An encoder's glass disc, 22 mm across, 1 mm thick with an 8 mm bore, is carried on the motor's shaft by this hub. Measured from the shaft's rear end toward the motor, the disc lies from -0.3 to 0.7 mm and must be adjustable by 0.6 mm each way; the shaft is 5.99 mm across for 12.5 mm, with a flat 2.6 mm from its axis over the last 7 mm that sets the angle, and a key reaches in radially at 4.2 mm. A fixed floor lies 7.8 mm from the datum, the disc's track must be centred to 0.002 mm, the shaft accelerates at up to 240,000 rad/s², and 50,000 hubs are needed a year.

Fast acceleration asks for little inertia, so the hub is of 6061-T6, 12 mm across and 7.4 mm long. Bore, pilot and the disc's seat are turned in one chucking, so that the disc sits square to the shaft.

The 6 mm bore slides on the shaft with 0.01 mm of play, which allows the disc's height to be set. One M2.5 hole takes a set screw that bears on the flat, so a single screw clamps the hub and gives it its angle. The wall is 3 mm there, enough for a 3 mm screw to thread into.

No turned pilot would centre the track to 0.002 mm. The pilot is therefore 7.7 mm across and leaves the disc 0.15 mm all round to be shifted before it is bonded. The seat under it is a ring 2 mm wide, from 8 to 12 mm across.

The model, in CadQuery:

```python
"""Disc hub. Slides on the shaft's stub; its set screw, along x, bears on the flat.

Drawn along z from its motor end, which lies 7.1 mm from the shaft's rear end; z runs away from the motor.
A size that ends in _AT is measured back from the motor's mounting face; the shaft's rear end lies at 85 there.
"""

import cadquery as cq

LEAD_IN = 0.3
TIE_D = 2.5
OPTICAL_GAP = 0.5
BOARD_AT = 87
DETECTOR_H = 1.2
DISC_T = 1
DISC_AT = BOARD_AT - DETECTOR_H - OPTICAL_GAP - DISC_T
HUB_AT = 77.9
HUB_D = 12
HUB_BORE = 6
HUB_SCREW_AT = 80.8
HUB_PILOT_D = 7.7  # leaves the disc room to be centred by its track


def half_section(*points):
    """(radius, z) corners of a round piece."""
    return cq.Workplane("XZ").polyline(points).close()


seat, top = DISC_AT - HUB_AT, DISC_AT + DISC_T - HUB_AT
bore, r, pilot = HUB_BORE / 2, HUB_D / 2, HUB_PILOT_D / 2
hub = half_section(
    (bore + LEAD_IN, 0),
    (r, 0),
    (r, seat),
    (pilot, seat),
    (pilot, top - LEAD_IN),
    (pilot - LEAD_IN, top),
    (bore, top),
    (bore, LEAD_IN),
).revolve(360, (0, 0, 0), (0, 1, 0))
screw_hole = cq.Workplane("YZ").center(0, HUB_SCREW_AT - HUB_AT).circle(TIE_D / 2).extrude(HUB_D)

result = hub.cut(screw_hole)
```
